On a robot mower, this pin lets a front caster swivel, and lets it drop 5 mm when the mower is lifted, so that a sensor notices. Heights are from the top face of the caster's plastic fork. The fork has a 10 mm seat, 15 mm deep. Above it, a plain bearing with a 10 mm bore runs from 2.5 to 26 mm; its lower face takes the thrust inside a 15 mm counterbore. A clip above the bearing must keep the caster on, in a space 16.8 mm wide. The blind ceiling is at 41 mm, and a 6 x 3 mm magnet is glued to the pin's top. A root can hit the wheel with 300 N, 59 mm below datum. It is greasy, damp work, and 20,000 pins are needed each year.

A pin with one collar and a groove suits cold heading: at 20,000 a year it wastes almost no steel, and no turning is needed. The material is C10C wire, zinc plated.

The knock acts 61.5 mm below the bearing: 300 x 61.5 = 18,450 Nmm. On the 9.85 mm journal that is 197 MPa, which cold-worked wire should bear. The journal's 0.15 mm of play lets it turn and drop freely.

Below, a knurl 14 mm long presses into the fork. The upset collar, 14 x 2.5 mm, sits on the fork and carries the thrust to the bearing.

The rolled groove, 8 mm at its root, starts 31 mm above the fork. Its clip therefore stands 5 mm over the bearing, and that gap is the drop. The pin ends at 37 mm; with its magnet it reaches 40 mm, 1 mm below the ceiling.

The part in build123d (millimetres):

```python
"""Caster stem."""

from build123d import *

STEM_D, STEM_KNURL, STEM_COLLAR, STEM_L = 10, 14, (14, 2.5), 51
STEM_GROOVE = (8, 45, 1.1)


def turned(profile, mode=Mode.ADD):
    """Revolves the (radius, z) points about z."""
    revolve(Face(Wire.make_polygon([(r, 0, z) for r, z in profile])), Axis.Z, mode=mode)


def stem_profile():
    """From the top down: (radius, z), with z = 0 at the foot of the knurl."""
    r, collar, (groove, at, wide) = STEM_D / 2 - 0.075, STEM_KNURL + STEM_COLLAR[1], STEM_GROOVE
    return [(r - 0.5, STEM_L), (r, STEM_L - 0.5), (r, at + wide), (groove / 2, at + wide), (groove / 2, at), (r, at), (r, collar),
            (STEM_COLLAR[0] / 2, collar), (STEM_COLLAR[0] / 2, STEM_KNURL), (STEM_D / 2 + 0.02, STEM_KNURL), (STEM_D / 2 + 0.02, 0.8), (STEM_D / 2 - 0.8, 0)]


with BuildPart() as stem:
    turned([(0, STEM_L), *stem_profile(), (0, 0)])

result = stem.part
```
